Needed: the bearing in which a camera mount's yoke pans. It hangs under a fixed plate. Datum: the plate's underside, on the pan axis.

- The plate is 2.5 mm thick. It has a 23 mm hole on the axis and four 3.4 mm holes on a 32.5 mm circle, for M3 screws that reach 7.5 mm below the datum.
- An aluminium shaft 19 mm across turns in the bearing at up to 86°/s, without oil.
- A washer of 30 mm outside and 19.3 mm bore runs on top, 2.75 mm above the datum. A like washer runs underneath, 21.7 mm below it.
- A servo's wall stands 20.8 mm from the axis.
- Loads: 24 N down, and at times a hand's 100 N more, down or sideways, 87 mm above the datum. A gear on the shaft also pushes sideways, 9 mm above the datum, with up to 137 N when its servo stalls.
- 100 a year; dry, some dust.

Acetal runs dry on aluminium, takes a thread and turns cleanly, so bearing and housing are one piece. The two washers fix its ends, and the bore uses the whole 24.45 mm between them, less a 0.3 mm chamfer at each end. At 19.1 mm it leaves 0.1 mm of play, so the shaft can lean 0.1 / 23.85, or 0.24°.

A 22.94 mm spigot centres the body in the plate. It stands 0.25 mm above the sheet, so the upper washer runs on acetal and not on the plate. Spigot and bore are turned in one chucking, which keeps them concentric.

The body is 40 mm across, to give the screws material, and clears the servo by 0.8 mm. Below the screws it steps down to a 30 mm nose, the size of the lower washer. The threads are 9 mm deep in 11 mm holes, so the screws don't bottom.

The model, in build123d:

```python
"""Bearing body. Plain pan bearing; z = 0 is the face that lies under the base plate."""

from build123d import *

ON_BASE = (Align.CENTER, Align.CENTER, Align.MIN)
HANGING = (Align.CENTER, Align.CENTER, Align.MAX)
M3 = 3
M3_CORE = 2.5
EDGE = 0.3  # edge break and lead-in of turned pieces
BODY_D, BODY_L, BODY_BORE = 40, 19, 19.1
NOSE_D, NOSE_L = 30, 2.7
SPIGOT_HOLE, SPIGOT_PLAY, SPIGOT_L = 23, 0.06, 2.75
SPIGOT_D = SPIGOT_HOLE - SPIGOT_PLAY
BODY_PCD, BODY_THREAD, BODY_DRILL = 32.5, 9, 11
BODY_HOLES = PolarLocations(BODY_PCD / 2, 4, start_angle=45, rotate=False).local_locations

with BuildPart() as body:
    Cylinder(BODY_D / 2, BODY_L, align=HANGING)
    Cylinder(NOSE_D / 2, BODY_L + NOSE_L, align=HANGING)
    Cylinder(SPIGOT_D / 2, SPIGOT_L, align=ON_BASE)
    Hole(BODY_BORE / 2)
    rims = body.edges().filter_by(GeomType.CIRCLE)
    ends = rims.group_by(Axis.Z)
    chamfer(ends[0] + ends[-1] + rims.group_by(SortBy.RADIUS)[-1], EDGE)
    with Locations(BODY_HOLES):
        Hole(M3_CORE / 2, BODY_DRILL)
        Cylinder(M3 / 2, BODY_THREAD, align=HANGING, mode=Mode.SUBTRACT)

result = body.part
```
